In a robot arm, this piece joins the output of the waist joint to the shoulder frame above it.

Datum: the joint's output face and axis, z up, angles from +x, in mm.

- Joint: face 72 across, with a central spigot 20 across and 6 high. Sixteen M3 threads lie on a 60 circle, the first at 11.25°. A 3 mm pin stands 4 proud at 0° on that circle.
- Shoulder frame: rests at z = 48 on a face 86 across, with a pilot 68 across and 2 long. Six M4 screws come down on a 77 circle at ±15°, ±165°, −65° and −115°. A 3 mm pin at 90° on that circle sits 8 deep in this piece.
- Three thin leads rise through the spigot. The joint turns ±360°, so they need a loose turn about 54 across inside.
- Covers leave 88 across.

Loads: 100 N m of bending and 100 N m of torque. 40 a year.

The leads' loose turn needs a hollow, and both neighbours are round, so the column is a pot turned from aluminium 6061-T6 bar.

Its floor is 6 mm thick, with a 20 mm bore for the spigot and sixteen 3.4 mm holes. The 68 mm bore above does three jobs: it takes the leads' turn, lets the M3 heads down with about 1 mm to spare, and centres the shoulder frame.

Outside, the lower wall is 73 mm across and only 2.5 mm thick. Under 100 N m it bends with 100 N m / 9,400 mm³ = 11 MPa, so more metal would add only weight. Near the top it widens by a cone to 86 mm, which gives a 9 mm rim for the M4 threads, 9 mm deep.

The joint's screws hold by friction: 16 × 3 kN × 0.15 × 30 mm = 216 N m, twice the torque. The pins only set the angle. The piece is anodised.

The model, in CadQuery:

```python
"""Waist column. z = 0 is the shoulder's axis, so the joint's output face lies at z = -112."""

import math
import cadquery as cq

SHOULDER_H = 267
WAIST_FACE = 155
SPIGOT_D = 20
SCREW_FLOOR, DOWEL, DOWEL_PLAY = 6, (3, 12), 0.05
OUT_PCD, OUT_SCREWS = 60, 16
POT_D, POT_BORE, POT_TOP, POT_PCD, POT_SCREWS = 86, 68, -64, 77, (15, 165, -15, -165, -65, -115)
PITCH = {4: 0.7}
TAP_DRILL = {4: 3.3}
CLEAR = {3: 3.4}


def polar(r, angle):
    return r * math.cos(math.radians(angle)), r * math.sin(math.radians(angle))


def tap_blind(size, depth):
    """A blind thread, with the core hole three pitches deeper."""
    core, floor = TAP_DRILL[size] / 2, depth + 3 * PITCH[size]
    return (
        cq.Workplane("XZ")
        .polyline([
            (0, 0), (size / 2, 0), (size / 2, -depth), (core, -depth), (core, -floor),
            (0, -floor - core * math.tan(math.radians(20))),
        ])
        .close()
        .revolve(360, (0, 0, 0), (0, 1, 0))
    )


POT_FOOT, POT_HOLES, POT_DOWEL = WAIST_FACE - SHOULDER_H, [polar(POT_PCD / 2, a) for a in POT_SCREWS], (0, POT_PCD / 2)
POT = [(SPIGOT_D / 2, POT_FOOT), (POT_BORE / 2 + 2.5, POT_FOOT), (POT_BORE / 2 + 2.5, POT_TOP - 20), (POT_D / 2, POT_TOP - 14), (POT_D / 2, POT_TOP),
       (POT_BORE / 2, POT_TOP), (POT_BORE / 2, POT_FOOT + SCREW_FLOOR), (SPIGOT_D / 2, POT_FOOT + SCREW_FLOOR)]

column = (
    cq.Workplane("XZ")
    .polyline(POT)
    .close()
    .revolve(360, (0, 0, 0), (0, 1, 0))
    .faces("<Z or >Z").edges().chamfer(0.5)
)
# the spigot bore's edge on the pot's floor
column = column.faces("+Z").faces("<Z").edges(cq.selectors.RadiusNthSelector(0)).chamfer(0.5)

foot = cq.Workplane("XY", origin=(0, 0, POT_FOOT))
output_holes = foot.polarArray(OUT_PCD / 2, 180 / OUT_SCREWS, 360, OUT_SCREWS).circle(CLEAR[3] / 2).extrude(SCREW_FLOOR)
output_dowel = (
    cq.Workplane("XY", origin=(OUT_PCD / 2, 0, POT_FOOT))
    .circle((DOWEL[0] + DOWEL_PLAY) / 2)
    .extrude(SCREW_FLOOR)
)
column = column.cut(output_holes).cut(output_dowel)

thread = tap_blind(4, 9)
for x, y in POT_HOLES:
    column = column.cut(thread.translate((x, y, POT_TOP)))

pot_dowel = (
    cq.Workplane("XY", origin=(*POT_DOWEL, POT_TOP))
    .circle(DOWEL[0] / 2)
    .extrude(-(DOWEL[1] - 4))
)
column = column.cut(pot_dowel)

result = column
```
